- Closes the discharge end of an oil-flooded screw compressor, loads its thrust bearings and lets out the compressed air.
- Datum: male rotor's axis on the casing's end face; x toward the female axis at 60 mm, which is to the left as seen from outside, y up, z outward.
- Outer rings of 52 mm (male) and 47 mm (female) end at z = -2 and -4. On each lies a wave spring, to be held 2 mm high against 250 and 220 N.
- Shaft ends with locknuts of 38 and 32 mm reach z = 6 and 3.
- The gasket is 0.5 mm thick when pressed. Its holes are 54 and 49 mm round the bearings, 19 mm at the outlet and 6 mm at the oil's inlet and drain.
- M6 threads: (-38, 0), (96, 12), (0, ±38), (60, ±38).
- Oil arrives at (102, -22) and drains at (30, 21). The bearings need 2 litres a minute.
- Air at 8.6 bar, relief 11, comes through a 19 mm hole at (30, -38.5) and leaves axially by a G3/4 union seated at z = 26.
- Oil up to 110 °C. 60 a year.

At a stop the whole air end can fill with pressure. At 11 bar, on about 4520 mm² inside the gasket, that is 5.0 kN. With 0.5 kN from the springs, six M6 screws carry 0.9 kN each on average.

I choose grey iron, sand cast, as the thick plate and outlet boss come in one pour. The inner side is cast flat and everything on it is milled.

Two ring-shaped spigots press the wave springs. They end at z = 0 and -2, which leaves each spring its 2 mm. Inside them, pockets that reach z = 8 mm clear the male shaft's end by 2 mm and leave a 7.5 mm wall.

Oil passes a groove of 1.5 × 0.8 mm in the joint face. At 8.6 bar, 0.62 × 1.2 mm² × 44 m/s gives 2 litres a minute. Wider grooves, 4 mm, lead it on past both thrust bearings to the drain.

The plate is 15 mm thick, too little for the outlet's 17 mm of thread, so a 38 mm boss carries it out to the union's seat.

CAD program (CadQuery, mm):

```python
"""Bearing cover.

x and y are the brief's. z = 0 lies 70 mm inside the casing's end face, and z points inward.
"""

from math import acos, atan2, cos, degrees, hypot, radians, sin, tan
import cadquery as cq

G34 = (26.44, 1.814)
PORT_L = {G34: 17}
ROTOR_CENTRES = 60
WAVE_H = 2
COVER_R = 47
COVER_T = 14
DISCHARGE_L = 70
DISCHARGE_SEAT = -38
MALE = dict(x=0, bearing=(25, 52, 15))
FEMALE = dict(x=ROTOR_CENTRES, bearing=(20, 47, 14))
MIDDLE = ROTOR_CENTRES / 2
END_SCREWS = [(-38, 0), (ROTOR_CENTRES + 36, 12), *[(x, y) for x in (0, ROTOR_CENTRES) for y in (-38, 38)]]
GALLERY = (102, -22)
OIL_RETURN = (MIDDLE, 21)
OUTLET = (MIDDLE, -38.5)
DRAFT = 1.5
CAST_R = 3
GASKET_T = 0.5
OUTLET_END = -96
OUTLET_D = 19
METERING = (1.5, 0.8)
METERING_END = (88, -15)
OIL_GROOVES = [(METERING_END, (ROTOR_CENTRES, 0)), ((ROTOR_CENTRES - 10, 0), (10, 0)), ((0, 0), OIL_RETURN)]

FACE = -DISCHARGE_L
JOINT_FACE = FACE - GASKET_T
PARTING = FACE + 5
BACK = FACE - COVER_T - 1.5
RIM_END = BACK - 20
POCKET = 8


def tap_drill(d, pitch):
    return round((d - pitch) * 20 + 0.01) / 20 if d > 12 or d % 1 else round(d - pitch + 0.01, 1)


def nut_seat(rotor):
    return DISCHARGE_SEAT - 2 * rotor["bearing"][2]


def boss(d, z0, z1, at=(0, 0)):
    return cq.Workplane("XY", origin=(*at, z0)).circle(d / 2).extrude(z1 - z0)


def groove(a, b, width, z0, z1):
    """A slot whose end arcs are centred on a and b."""
    dx, dy = b[0] - a[0], b[1] - a[1]
    return (
        cq.Workplane("XY", origin=((a[0] + b[0]) / 2, (a[1] + b[1]) / 2, z0))
        .slot2D(hypot(dx, dy) + width, width, degrees(atan2(dy, dx)))
        .extrude(z1 - z0)
    )


def polar(centre, radius, angle):
    return (centre[0] + radius * cos(radians(angle)), centre[1] + radius * sin(radians(angle)))


def barrel_outline(z):
    """The outline round both rotors, with the ears for the oil gallery and the outlet."""
    grown = (z - BACK) * tan(radians(DRAFT))
    radius, ear = COVER_R + grown, 12 + grown
    half_w, half_h = 20 + grown, 21 + grown
    corner = 6 + (z - RIM_END) * tan(radians(DRAFT))
    inner = CAST_R + 1 - (z - RIM_END) * tan(radians(DRAFT))
    male, female = (0, 0), (ROTOR_CENTRES, 0)

    # the gallery's ear: triangles between the centres of the rotor, the ear and each inner fillet
    dx, dy = GALLERY[0] - female[0], GALLERY[1] - female[1]
    span, way = hypot(dx, dy), degrees(atan2(dy, dx))
    p, q = radius + inner, ear + inner
    a = degrees(acos((span**2 + p**2 - q**2) / (2 * span * p)))
    b = degrees(acos((span**2 + q**2 - p**2) / (2 * span * q)))
    lower, upper = polar(female, p, way - a), polar(female, p, way + a)

    # arcs as centre, radius, start angle, end angle
    corner_x, corner_y = half_w - corner, OUTLET[1] - half_h + corner
    inner_x, inner_y = half_w + inner, -radius - inner
    after_lines = [
        (male, radius, 90, 270),
        ((MIDDLE - inner_x, inner_y), inner, 90, 0),
        ((MIDDLE - corner_x, corner_y), corner, 180, 270),
        ((MIDDLE + corner_x, corner_y), corner, 270, 360),
        ((MIDDLE + inner_x, inner_y), inner, 180, 90),
        (female, radius, -90, way - a),
    ]
    tangent = [
        (lower, inner, way - a + 180, way + b),
        (GALLERY, ear, way + b - 180, way - b + 180),
        (upper, inner, way - b + 360, way + a + 180),
        (female, radius, way + a, 90),
    ]
    sketch = cq.Workplane("XY", origin=(0, 0, z)).moveTo(ROTOR_CENTRES, radius)
    for centre, r, start, end in after_lines:
        sketch = sketch.lineTo(*polar(centre, r, start))
        sketch = sketch.threePointArc(polar(centre, r, (start + end) / 2), polar(centre, r, end))
    for centre, r, start, end in tangent:
        sketch = sketch.threePointArc(polar(centre, r, (start + end) / 2), polar(centre, r, end))
    return sketch.close().val()


def barrel():
    """The drafted rim; it grows toward the parting."""
    return cq.Workplane(obj=cq.Solid.makeLoft([barrel_outline(RIM_END), barrel_outline(PARTING)], True))


# casting, with the outlet boss
height = FACE - OUTLET_END - COVER_T
outlet_boss = (
    cq.Workplane("XY", origin=(*OUTLET, OUTLET_END + height))
    .circle(38 / 2 + height * tan(radians(DRAFT)))
    .extrude(-height, taper=DRAFT)
)
part = (
    cq.Workplane("XY", origin=(0, 0, JOINT_FACE))
    .rect(400, 400)
    .extrude(BACK - JOINT_FACE)
    .union(outlet_boss)
    .edges("%CIRCLE")
    .edges(">Z")
    .fillet(CAST_R)
    .intersect(barrel())
)

# spigots that press the wave springs, and the pockets inside them
for rotor in (MALE, FEMALE):
    end = nut_seat(rotor) - WAVE_H
    at = (rotor["x"], 0)
    part = part.union(boss(rotor["bearing"][1] - 0.05, JOINT_FACE, end, at))
    part = part.cut(boss(rotor["bearing"][1] - 8, FACE - POCKET, end, at))

# grooves that lead oil past the thrust bearings
for a, b in OIL_GROOVES:
    part = part.cut(groove(a, b, 4, FACE - 2.5, FACE + 7.5))
# passes 2 litres a minute from the gallery
part = part.cut(groove(GALLERY, METERING_END, METERING[0], JOINT_FACE - METERING[1], JOINT_FACE))

# end screws
screws = cq.Workplane("XY", origin=(0, 0, FACE - COVER_T)).pushPoints(END_SCREWS)
part = part.cut(screws.circle(6.6 / 2).extrude(COVER_T))
screws = cq.Workplane("XY", origin=(0, 0, FACE - COVER_T)).pushPoints(END_SCREWS)
part = part.cut(screws.circle(12 / 2).extrude(-5))

# discharge port: the thread, its core hole, and the passage that goes on from it
d, pitch = G34
part = (
    part.cut(boss(d, OUTLET_END, OUTLET_END + PORT_L[G34], OUTLET))
    .cut(boss(tap_drill(d, pitch), OUTLET_END, OUTLET_END + PORT_L[G34] + 2 * pitch, OUTLET))
    .cut(boss(OUTLET_D, OUTLET_END, FACE, OUTLET))
)

result = part
```
